- Closes the open inner side of a hollow landing leg on a small quadcopter. 400,000 a year.
- Datum: the axis of the leg's fixing screw, and the socket rim it enters. Heights run from the rim toward the foot, distances outboard from the axis.
- The leg's open edge, as height / distance / half width: 1 / 0 / 9.4; 14 / 8.5 / 8.2; 40 / 28.1 / 6.0; 66 / 44.0 / 6.6; 92 / 54.3 / 8.5; 105 / 57.6 / 9.6 mm. The foot ends at 105.
- Three 4 mm bosses in the leg, with pilots for 1.7 mm screws (heads 3.2 mm), point squarely inboard. Their tips are at heights 38, 68 and 98, distances 27.5, 46.0 and 57.0.
- A web 1.5 mm thick runs along the middle of the leg from height 16 to 65, cut back round the bosses. It stands inboard of the open edge by about 2 mm at height 16, and by 0.2 to 0.3 mm from height 40 on. The cover must clear it.
- The fixing screw (2 mm, head 3.8 mm) passes through the leg's root plate, whose top is at 1.4. It is driven along its axis with the cover already on.
- Load: 17 N upward at the foot in a hard landing.
- Stay within 12 mm inboard of the open edge.

The cover turns an open channel into a closed section, so it must follow the leg's curved edge and be held along its length. ABS, injection moulded, gives the curve directly. The mould opens along the arm and parts on that same curve, so no slide is needed.

The wall is 1.5 mm. Three wells, 3.6 mm across, sink the 3.2 mm screw heads and leave 1 mm of floor on each boss. At the root, a forked floor 1.5 mm thick straddles the leg's fixing screw, so that screw clamps the cover too.

The sloping face crosses the fixing screw's axis. A 6.6 x 4.4 mm hole there lets the driver in, and its inner lip is cut back to 4.2 mm so the 3.8 mm head drops straight through. The foot end is closed by a sole almost 3 mm thick, where the leg meets the ground.

The model, in FreeCAD:

```python
"""Leg cover. The origin is the middle of the craft: the fixing screw's axis is at x = 64 and the socket rim at z = 88. x runs outboard, z toward the foot."""

import math

import FreeCAD as App
import Part
from FreeCAD import Vector

DRAFT = 1
PIN_DRAFT = 0.6
CLEAR_D = 2.3
SMALL_CLEAR_D = 2
WELL_D = 4.2
SOCKET_TOP_Z = 88
LEG_SCREW_R, LEG_PLATE_T, FOOT_Z = 64, 1.4, 193
COVER_WALL = 1.5
LEG_ROWS = [
    (89, 55.5, 64, 85.2, 9.4, 6.4),
    (102, 68, 72.3, 84.7, 8.2, 6.3),
    (115, 79.3, 82, 91.6, 6.8, 5.7),
    (128, 90.1, 92.4, 100.3, 5.8, 5.0),
    (141, 98.8, 101, 109.2, 5.8, 5.1),
    (154, 106, 108.2, 117.2, 6.5, 5.9),
    (167, 111.7, 113.9, 123, 7.5, 6.9),
    (180, 116.3, 118.5, 127, 8.5, 7.9),
    (193, 119.4, 121.6, 130, 9.6, 9.0),
]
LEG_PARTING_R = LEG_ROWS[0][2] + 0.5
LEG_HOLES_Z, LEG_WELL_D, LEG_WELL_DEPTH, LEG_WELL_FLOOR = (126, 156, 186), 3.6, 2.3, 1
DRIVER_HOLE, DRIVER_HOLE_Z = (6.6, 4.4), 97.3  # the lowest hole leads down to the leg's fixing screw
COVER_FOOT_Z = SOCKET_TOP_Z + LEG_PLATE_T + COVER_WALL


def slope(degrees):
    return math.tan(math.radians(degrees))


def both_sides(half):
    """The closed outline of which half is given."""
    return [*((r, -s) for r, s in half), *reversed(half)]


def polygon(points):
    return Part.makePolygon([*points, points[0]])


def prism(outline):
    """A block 30 wide across the leg, from its outline in x and z."""
    return Part.Face(polygon([Vector(x, -15, z) for x, z in outline])).extrude(Vector(0, 30, 0))


def slot(a, b, radius, along):
    """A round-ended slot between the centres a and b, extruded by the vector along."""
    end = (b - a).normalize() * radius
    side = along.cross(b - a).normalize() * radius
    edges = [
        Part.Arc(a + side, a - end, a - side),
        Part.LineSegment(a - side, b - side),
        Part.Arc(b - side, b + end, b + side),
        Part.LineSegment(b + side, a + side),
    ]
    return Part.Face(Part.Wire([edge.toShape() for edge in edges])).extrude(along)


def post(seat, d, tip, root, draft=PIN_DRAFT):
    """A boss or core pin that is d across at its tip and grows toward its root; both are measured from the seat into the leg."""
    length = abs(root - tip)
    return Part.makeCone(d / 2, d / 2 + length * slope(draft), length, seat + Vector(tip, 0, 0), Vector(root - tip, 0, 0))


def blend(rows, t):
    """The row at t on the smooth curve that the rows guide; the first and the last row only set its end slopes."""
    k = min(max(int(t), 0), len(rows) - 4)
    u = t - k
    weights = ((1 - u) ** 3, 3 * u**3 - 6 * u * u + 4, -3 * u**3 + 3 * u * u + 3 * u + 1, u**3)
    return [sum(w * v for w, v in zip(weights, column)) / 6 for column in zip(*rows[k : k + 4])]


def stations(rows, steps):
    """Close, even sections from the first row to the last."""
    ends = [[2 * a - b for a, b in zip(rows[i], rows[j])] for i, j in ((0, 1), (-1, -2))]
    return [blend([ends[0], *rows, ends[1]], k / steps) for k in range((len(rows) - 1) * steps + 1)]


def row_at(rows, first):
    k = min(max(sum(row[0] <= first for row in rows), 1), len(rows) - 1)
    u = (first - rows[k - 1][0]) / (rows[k][0] - rows[k - 1][0])
    return [a + (b - a) * u for a, b in zip(rows[k - 1], rows[k])]


def leg_stations():
    """Each section, with the factor by which the leg's lean there thickens a wall, seen level."""
    rows = stations(LEG_ROWS, 2)
    near = [(rows[max(k - 1, 0)], rows[min(k + 1, len(rows) - 1)]) for k in range(len(rows))]
    return [(*row, math.hypot(1, (b[1] - a[1]) / (b[0] - a[0]))) for row, (a, b) in zip(rows, near)]


def leg_loft(half_section):
    """A loft along the leg; half_section gives half of each level outline."""
    wires = [polygon([Vector(r, s, row[0]) for r, s in both_sides(half_section(*row[1:]))]) for row in leg_stations()]
    return Part.makeLoft(wires, True, False, False, 8)


def cover_face(wall, past):
    # flat across
    def half(inner, split, _, width, face, lean):
        return [(inner + wall * lean, face - wall), (split + past, width - wall + 0.1 * past)]
    return half


def leg_screw_seats():
    """The point under each screw's head; the screws run along x into the leg."""
    return [Vector(row_at(leg_stations(), z)[1] + LEG_WELL_DEPTH, 0, z) for z in LEG_HOLES_Z]


def plate_top(r):
    """The height of the root plate's face, which leans for draft; it passes through its full height at the parting."""
    return SOCKET_TOP_Z + LEG_PLATE_T + (r - LEG_PARTING_R) * slope(DRAFT)


def leg_sole():
    return prism([(110, FOOT_Z), (140, FOOT_Z - 30 * slope(DRAFT)), (140, FOOT_Z + 2), (110, FOOT_Z + 2)])


def cover_wells():
    return [post(seat, LEG_WELL_D, 0, -8) for seat in leg_screw_seats()]


def driver_hole():
    length, width = DRIVER_HOLE
    middle = Vector(LEG_SCREW_R + 6, 0, DRIVER_HOLE_Z)
    reach = Vector(0, 0, (length - width) / 2)
    hole = slot(middle - reach, middle + reach, width / 2, Vector(-14, 0, 0))
    # the inner lip is cut back, so that the screw's head passes straight down
    head = Part.makeCylinder(WELL_D / 2, DRIVER_HOLE_Z - COVER_FOOT_Z, Vector(LEG_SCREW_R, 0, COVER_FOOT_Z))
    return hole.fuse(head).removeSplitter()


def cover_foot():
    """The forked floor by which the leg's screw also holds the cover."""
    heel_r = LEG_ROWS[0][1] + 2.4
    outline = both_sides([(heel_r, 6.2), (LEG_ROWS[0][2] - 0.5, 8.3), (LEG_ROWS[0][2] - 0.3, 4.6), (LEG_SCREW_R + 3, 4.2)])
    up = Vector(0, 0, COVER_FOOT_Z - SOCKET_TOP_Z)
    foot = Part.Face(polygon([Vector(x, y, SOCKET_TOP_Z) for x, y in outline])).extrude(up)
    return foot.cut(slot(Vector(LEG_SCREW_R, 0, SOCKET_TOP_Z), Vector(LEG_SCREW_R + 6, 0, SOCKET_TOP_Z), CLEAR_D / 2, up))


cover = leg_loft(cover_face(0, 0))
hollow = leg_loft(cover_face(COVER_WALL, 0.8))
hollow = hollow.cut(Part.makeBox(100, 30, 6, Vector(40, -15, FOOT_Z - 3)))
cover = cover.cut(hollow)

bosses = Part.makeCompound([post(seat, LEG_WELL_D + 1.9, LEG_WELL_FLOOR, -6) for seat in leg_screw_seats()])
bosses = bosses.common(leg_loft(lambda inner, split, outer, *_: [(inner + 0.6, 4), (outer, 4)]))
cover = cover.fuse(bosses).removeSplitter()
cover = cover.fuse(cover_foot()).removeSplitter()

for tool in [*cover_wells(), driver_hole(), leg_sole()]:
    cover = cover.cut(tool)
for seat in leg_screw_seats():
    cover = cover.cut(post(seat, SMALL_CLEAR_D, 3, -1))
cover = cover.cut(prism([(50, plate_top(50)), (50, 80), (70, 80), (70, plate_top(70))]))

result = cover.removeSplitter()
Part.show(result)
```
